Two planetary stages run inside one fixed ring gear. Measured from its rear end, planets of 27 teeth, 13.5 mm from the axis, roll between 0.6 and 7.6 mm, and planets of 24 teeth, 14.4 mm from the axis, between 13.5 and 25.5 mm; all have module 0.6 and a 20° pressure angle, and enter from the rear. The ring stands in an aluminium case with a 52 mm bore, against a step at 27 mm, where two 4 mm dowels, 10 mm long and centred on the bore's wall at 45° and 225°, meet it from the rear. It holds 9.4 N m in all, with up to 116 N on a tooth, in grease for life; 300 a year.

Both sets of planets call for the same ring: 2 × 13.5 / 0.6 + 27 and 2 × 14.4 / 0.6 + 24 both give 72 teeth. One toothing, broached right through the 27 mm, therefore serves both stages and keeps them on one axis.

A thin ring would warp if quenched. So it is turned from tempered 42CrMo4 tube, broached, ground outside to 51.97 mm and then gas nitrided, which hardens the teeth and leaves them round.

The wall behind the tooth gaps is 3.6 mm. Two half-round grooves, 4.1 mm across and 10 mm long, take the dowels and leave 1.6 mm at their deepest. If the retaining compound round the ring let go, each dowel would carry 9.4 / (2 × 0.026) = 181 N.

A chamfer at the rear end, 0.7 mm along the teeth, leads the planets in.

The part in CadQuery (millimetres):

```python
"""Ring gear."""

import math
import cadquery as cq

LEAD_IN = 0.5
SLIP = 0.03
MODULE = 0.6
PRESSURE_ANGLE = 20
THINNING = 0.012
RING_TEETH = 72
TOOTH_LEAD = (1.2, 0.7)  # chamfer on the ends of the teeth: down their depth, and along them
GEAR_RING_D = 52
GEAR_RING_L = 27
ROUND_KEY_L = 10
ROUND_KEY_TURN = 45
ROUND_KEY_GROOVE = 4.1


def polar(radius, degrees):
    return radius * math.cos(math.radians(degrees)), radius * math.sin(math.radians(degrees))


def around(radius, count, start=0):
    return [polar(radius, start + 360 * k / count) for k in range(count)]


def tooth_half_angle(teeth, radius, thinning):
    """Half the angle that an involute tooth takes up at a radius."""
    pitch_r = MODULE * teeth / 2
    pressure = math.radians(PRESSURE_ANGLE)
    roll = math.acos(min(1, pitch_r * math.cos(pressure) / radius))
    return math.degrees((math.pi * MODULE / 2 - thinning) / (2 * pitch_r) + math.tan(pressure) - pressure - math.tan(roll) + roll)


def gear_outline(teeth, root, tip, thinning=THINNING):
    """Involute teeth; the first stands on +X."""
    middle = (root + tip) / 2
    at_root, at_middle, at_tip = (tooth_half_angle(teeth, r, thinning) for r in (root, middle, tip))
    step = 360 / teeth
    gear = cq.Workplane("XY").moveTo(*polar(root, -at_root))
    for k in range(teeth):
        turn = k * step
        gear = (
            gear.threePointArc(polar(middle, turn - at_middle), polar(tip, turn - at_tip))
            .threePointArc(polar(tip, turn), polar(tip, turn + at_tip))
            .threePointArc(polar(middle, turn + at_middle), polar(root, turn + at_root))
            .threePointArc(polar(root, turn + step / 2), polar(root, turn + step - at_root))
        )
    return gear.close()


RING_GAPS = dict(teeth=RING_TEETH, root=MODULE * (RING_TEETH / 2 - 1), tip=MODULE * (RING_TEETH / 2 + 1.25), thinning=-THINNING)

ring = cq.Workplane("XY").circle((GEAR_RING_D - SLIP) / 2).extrude(GEAR_RING_L).faces("<Z or >Z").edges().chamfer(LEAD_IN)
ring = ring.cut(cq.Workplane(obj=cq.Solid.makeCone(RING_GAPS["root"] + TOOTH_LEAD[0], RING_GAPS["root"], TOOTH_LEAD[1])))  # the planets enter at this end
ring = ring.cut(gear_outline(**RING_GAPS).extrude(GEAR_RING_L))
grooves = cq.Workplane("XY").pushPoints(around(GEAR_RING_D / 2, 2, ROUND_KEY_TURN)).circle(ROUND_KEY_GROOVE / 2).extrude(ROUND_KEY_L)

result = ring.cut(grooves)
```
